This shaft joins the front wheel's fork to the steering drive of a 700 kg sweeper. Heights are from the top of the fork's 15 thick steel crown, which has a 30.2 hole and to which the shaft is fixed for good. A 45 lip seal runs at 12 to 20. Two 30207 taper bearings, 35 bore, sit with the lower one's back at 25 and the upper one's at 116, under an M35 × 1.5 locknut 8 thick. A 32 seal runs at 137 to 144. From 159 up there is the servo's hollow shaft, 25 bore, 68 deep, with an 8 wide keyway. The tyre can push sideways with 1,970 N at the road, 478 below the lower bearing's back, and the servo turns with 250 N m at peak. The servo must carry none of the wheel's weight. Yearly need: 200.

Bending at the lower bearing governs: 1,970 × 0.478 = 942 N m. On the 35 seat that is 224 MPa, which would leave mild steel almost nothing. I turn the stem from quenched and tempered 42CrMo4.

Diameters step down upward, so everything goes on from the top. A 45 collar runs in the lower seal and backs the lower bearing. Then come the 35 seats and the thread, a 32 length for the upper seal, and a 25 end for the servo. The corner at the lower seat has a 1.2 radius, where the stress peaks.

The last shoulder stops at 157, 2 short of the hollow shaft, so the bearings alone carry the wheel's weight. The milled keyseat is 56 long: 250 N m makes 20 kN at the surface, about 140 MPa on the key's flank.

A 29.8 spigot centres the stem in the crown. This steel hardens beside a weld, so the joint is preheated.

CAD program (build123d, mm):

```python
"""Steering stem."""

from functools import cache
from build123d import *

CROWN_Z = 438
CROWN_T = 15
STEM_KEY_L = 56
STEM_END_PLAY = 2  # under the gearbox's hollow shaft, so that only the taper bearings carry the nose
LOWER_CONE_Z = 478
UPPER_CUP_Z = 551
TAPER_T = 18.25
HAT_Z = 606
HAT_T = 6
X = Vector(1, 0, 0)
Z = Vector(0, 0, 1)
CUT = Mode.SUBTRACT


def outline(points, r=0):
    """A closed sketch through corners; a corner may carry its own radius."""
    with BuildSketch() as sketch:
        Polygon(*[p[:2] for p in points], align=None)
        for p in points:
            if radius := p[2] if len(p) > 2 else r:
                fillet(sketch.vertices().sort_by_distance(p[:2])[0], radius)
    return sketch.sketch


def spin(points, mode=Mode.ADD):
    """Revolves a half section (radius, height) about z."""
    revolve(Plane.XZ * outline(points), Axis.Z, mode=mode)


def pad(sketch, amount, direction=Z, mode=Mode.ADD, taper=0):
    extrude(sketch, amount, dir=direction, mode=mode, taper=taper)


STEM_TOP = HAT_Z + HAT_T + STEM_KEY_L + 8
STEM_KEY_Z = STEM_TOP - 5 - STEM_KEY_L / 2
STEM_FOOT = CROWN_Z + CROWN_T


def keyway(r, z, length, w, depth):
    """A closed keyseat on the +x side of a shaft, DIN 6885 A."""
    with BuildSketch(Plane((r - depth, 0, z), x_dir=Z, z_dir=X)) as seat:
        SlotOverall(length, w)
    pad(seat.sketch, depth + 1, X, CUT)


@cache
def make_steering_stem():
    """Origin on the fork crown's top face; the bar comes quenched and tempered."""
    collar, seat, shoulder, top = [z - STEM_FOOT for z in (LOWER_CONE_Z, UPPER_CUP_Z + TAPER_T, HAT_Z + HAT_T - STEM_END_PLAY, STEM_TOP)]
    with BuildPart() as p:
        spin([(0, 2 - CROWN_T), (14.3, 2 - CROWN_T), (14.9, 2.6 - CROWN_T), (14.9, 0), (22.5, 0), (22.5, collar - 1), (21.5, collar),
              (17.51, collar, 1.2), (17.51, seat - 2), (17.5, seat - 1), (17.5, seat + 13), (16, seat + 14.5),  # seats m6, then M35 x 1.5
              (16, shoulder - 2), (15.2, shoulder), (12.48, shoulder), (12.48, top - 1), (11.5, top), (0, top)])
        keyway(12.5, STEM_KEY_Z - STEM_FOOT, STEM_KEY_L, 8, 4)
    return p.part


result = make_steering_stem()
```
